- Carries thrust from a piston to a cutter's blade coupling.
- All positions are in mm forward from the piston face that it bears on, with the tool open. It then moves 12 forward.
- An M6 stud comes 9 through that face, out of a hole 7.6 wide. It clamps the 7075 aluminium piston against this part at 3 N m.
- A fixed sleeve of 11 bore surrounds it from 12.7 to 31.
- A sintered bronze bush of 10 bore runs from 31 to 39. The blade has its own guide, so the bush must leave the rod some float.
- An M5 coupling screw enters 8 deep from the front, with a lock nut 8 across flats against the end face.
- Loads: 735 N push, and an estimated 2.8 kN pull on the front thread at a sudden stop.
- Duty: 1.5 million strokes a year. Output: 300 pieces a year.

C45 bar is turned, ground and hard chromed for the bush. The diameter is 9.9 mm before plating. The 0.1 mm of play, less twice the chrome's thickness, keeps the rod from fighting the blade's own guide.

The rod is 42.5 mm long, which brings its front end 3.5 mm ahead of the bush when open. Two spanner flats, 8 mm apart, use exactly that length, so they never enter the bush.

The front has an M5 thread 10 mm deep, and the rear an M6 thread 11 mm deep. About 13 mm of solid steel remains between the drilled holes. Around the 7.6 mm hole the rear face bears on 22.6 mm². Tightening (about 2,500 N) and the push give 3,235/22.6 = 143 MPa, which 7075 aluminium can bear.

CAD program (OpenSCAD, mm):

```openscad
/* Output rod. Its front end is z = 0, and z runs back to the piston face, at ROD_L. The stations (_X) run back from the tip of the cutter's jaw. */

$fn = 96;
eps = 0.01;

M5 = 5;
M6 = 6;
TAP_DRILL = [[M5, 4.2], [M6, 5]];
LEAD_IN = 0.5;
EDGE_BREAK = 0.3;
DRILL_POINT = 140;
FLANGE_X = 133;
FLANGE_T = 5;
BARREL_L = 41.5;
FRONT_BARREL_X = FLANGE_X + FLANGE_T;
DIVIDER_X = FRONT_BARREL_X + BARREL_L;
SEAL_SPIGOT_L = 5;
PISTON_L = 15;
CUP_DEPTH = 10;
FRONT_ROOM = 1.5;
FRONT_PISTON_X = DIVIDER_X - SEAL_SPIGOT_L - FRONT_ROOM - PISTON_L;
CUP_FLOOR_X = FRONT_PISTON_X + CUP_DEPTH;
ROD_PLAY = 0.1;
ROD_D = 10;
ROD_X = 125.5;
ROD_FLATS = 8;
ROD_FLATS_L = 3.5;
ROD_L = CUP_FLOOR_X - ROD_X;
ROD_THREADS = [[10, 13], [11, 14.5]];  // thread and drill depths at the front and the rear

function drill_tip(d) = d / 2 / tan(DRILL_POINT / 2);

// A blind tapped hole, from its mouth at z = 0 up to the drill's point.
module tapped_hole(size, thread, depth) {
    core = lookup(size, TAP_DRILL) / 2;
    rotate_extrude()
        polygon([
            [0, -eps], [size / 2, -eps], [size / 2, thread],
            [core, thread], [core, depth], [0, depth + drill_tip(2 * core)]
        ]);
}

module rod() {
    r = (ROD_D - ROD_PLAY) / 2;
    difference() {
        rotate_extrude()
            polygon([
                [0, 0], [r - LEAD_IN, 0], [r, LEAD_IN],
                [r, ROD_L - EDGE_BREAK], [r - EDGE_BREAK, ROD_L], [0, ROD_L]
            ]);
        tapped_hole(M5, ROD_THREADS[0][0], ROD_THREADS[0][1]);
        translate([0, 0, ROD_L])
            mirror([0, 0, 1])
                tapped_hole(M6, ROD_THREADS[1][0], ROD_THREADS[1][1]);
        // spanner flats
        for (side = [0, 1])
            mirror([side, 0, 0])
                translate([ROD_FLATS / 2, -ROD_D / 2, -eps])
                    cube([ROD_D, ROD_D, ROD_FLATS_L + eps]);
    }
}

rod();
```
